We need 80 of these a year, eight per vehicle. The part holds a flooded electric motor in the middle of a thruster's duct. Datum: propeller axis, z = 0 at the duct's mouth, positive toward the tail.

The duct has four recesses at 90 degrees, 8.4 mm wide, open at the mouth, ending at z 13.5 and radius 44.2; a 2.9 mm tapping screw enters each radially at z 7. The stator has a 10.1 mm bore and lies from z 7 to 24. Two flanged sleeves, 6.06 mm across and 5 mm long, carry the shaft; their flanges bear at z -3 and 25. The propeller's 40 mm hub starts at z 7. A 40 mm nose cone seats at z -8, with two 2.9 mm screws at radius 13.

A 6.2 mm cable enters at radius 11.5, and its joints must be potted. A collar's set screw at z -6.65, 135 degrees from the cable, needs a key. Thrust is 51 N, torque 0.5 N m, in salt water.

Hub, bearing tube and four arms are one piece, so the sleeves' alignment does not depend on a joint. At 80 a year I sinter it in PA12, which needs no mould and no supports, then ream both 6 mm seats in one pass.

The arms are ellipses with the long axis along the flow, 13 mm at the hub and 9 mm at the foot. Each takes 13 N over 19 mm; even as a plain cantilever that is under 6 MPa. The feet are 8 mm wide, with 0.2 mm play on each side.

The hub is 40 mm across with a 2.2 mm wall and ends at z 6, 1 mm short of the propeller. A 3.5 mm web divides it: the well on the tail side takes resin over the cable joints, and the other side leaves room for the collar. The bearing tube is 9.8 mm outside, leaving 0.15 mm all round for the stator's epoxy. A 4.5 mm hole passes the key.

The model, in CadQuery:

```python
"""Motor base. Hub, bearing tube and four streamlined arms."""

import math
import cadquery as cq

PILOT = {2.2: 1.7, 2.9: 2.3, 4.2: 3.3}  # for tapping screws in plastic
THROAT_R = 39
HUB_R = 20
HUB_WALL = 2.2
BASE_Z, WEB_Z, TUBE_END = (-8, 6), (-3, 0.5), 25
FOOT_R = 44
FOOT_W = 8
FOOT_Z = (2.5, 13.5)
ARM_SCREW_Z = 7
NOSE_SCREW_R = 13
LEAD_R = 11.5
KEY_ANGLE = 135
BUSH_SEAT = 6
BUSH_FLANGE = (9, 1)
END_PLAY = 0.15
COLLAR_L = 5
COLLAR_Z = WEB_Z[0] - BUSH_FLANGE[1] - END_PLAY - COLLAR_L
SET_SCREW_Z = COLLAR_Z + COLLAR_L / 2
STATOR_BORE = 10.1
STATOR_Z = (7, 24)
CABLE_D = 6.2


def polar(r, angle):
    return r * math.cos(math.radians(angle)), r * math.sin(math.radians(angle))


def level(z):
    return cq.Workplane("XY", origin=(0, 0, z))


def radial_hole(r, angle, z, d, depth):
    """A drill that enters at radius r and runs towards the z axis."""
    plane = cq.Plane(origin=(*polar(r, angle), z), xDir=(0, 0, 1), normal=(*polar(-1, angle), 0))
    return cq.Workplane(plane).circle(d / 2).extrude(depth)


def foil(rows):
    """A streamlined arm or blade along x, through rows (x, z of the middle, chord, thickness, angle of the chord to y)."""
    sections = [
        cq.Workplane("YZ", origin=(x, 0, z)).ellipse(chord / 2, thickness / 2, rotation_angle=angle).val()
        for x, z, chord, thickness, angle in rows
    ]
    return cq.Workplane(obj=cq.Solid.makeLoft(sections))


ARM_ANGLES = (0, 90, 180, 270)
NOSE_SCREWS = [(0, NOSE_SCREW_R), (0, -NOSE_SCREW_R)]
LEAD_WAY, NOSE_BOSS, STATOR_SEAT_R = CABLE_D + 0.8, (7, 12), 6.5

part = level(BASE_Z[0]).circle(HUB_R).extrude(BASE_Z[1] - BASE_Z[0])

arm = foil([(18, -1.2, 13, 5, 90), (THROAT_R + 1, ARM_SCREW_Z + 0.3, 9, 5.4, 90)])
foot = cq.Workplane("XY").box(FOOT_R - THROAT_R, FOOT_W, FOOT_Z[1] - FOOT_Z[0]).translate(
    ((THROAT_R + FOOT_R) / 2, 0, sum(FOOT_Z) / 2)
)
for a in ARM_ANGLES:
    part = part.union(arm.rotate((0, 0, 0), (0, 0, 1), a))
    part = part.union(foot.rotate((0, 0, 0), (0, 0, 1), a))

part = part.cut(level(WEB_Z[0]).circle(HUB_R - HUB_WALL).extrude(-6))
part = part.cut(level(WEB_Z[1]).circle(HUB_R - HUB_WALL).extrude(6))

seat = STATOR_BORE / 2 - 0.15  # room for the epoxy
tube = (
    cq.Workplane("XZ")
    .polyline([
        (0, WEB_Z[1]),
        (STATOR_SEAT_R, WEB_Z[1]),
        (STATOR_SEAT_R, STATOR_Z[0]),
        (seat, STATOR_Z[0]),
        (seat, TUBE_END - 0.4),
        (seat - 0.4, TUBE_END),
        (0, TUBE_END),
    ])
    .close()
    .revolve(360, (0, 0, 0), (0, 1, 0))
)
part = part.union(tube)
part = part.union(level(BASE_Z[0]).pushPoints(NOSE_SCREWS).circle(NOSE_BOSS[0] / 2).extrude(NOSE_BOSS[1]))
# sleeve in which the cable's jacket is bonded
part = part.union(level(BASE_Z[0]).center(LEAD_R, 0).circle((LEAD_WAY + 3) / 2).extrude(WEB_Z[0] - BASE_Z[0]))

part = part.cut(level(BASE_Z[0]).pushPoints(NOSE_SCREWS).circle(PILOT[2.9] / 2).extrude(10))
part = part.cut(level(WEB_Z[0]).circle(BUSH_SEAT / 2).extrude(TUBE_END - WEB_Z[0]))  # reamed in line
part = part.cut(level(BASE_Z[0]).center(LEAD_R, 0).circle(LEAD_WAY / 2).extrude(WEB_Z[1] - BASE_Z[0]))
part = part.cut(radial_hole(HUB_R + 1, KEY_ANGLE, SET_SCREW_Z, 4.5, HUB_R + 1))  # the key's way to the collar
part = part.cut(radial_hole(HUB_R + 1, -KEY_ANGLE, WEB_Z[0] - 1, 2.4, 2 * HUB_WALL))  # vent under the web
for a in ARM_ANGLES:
    part = part.cut(radial_hole(FOOT_R, a, ARM_SCREW_Z, PILOT[2.9], 9.5))

result = part
```
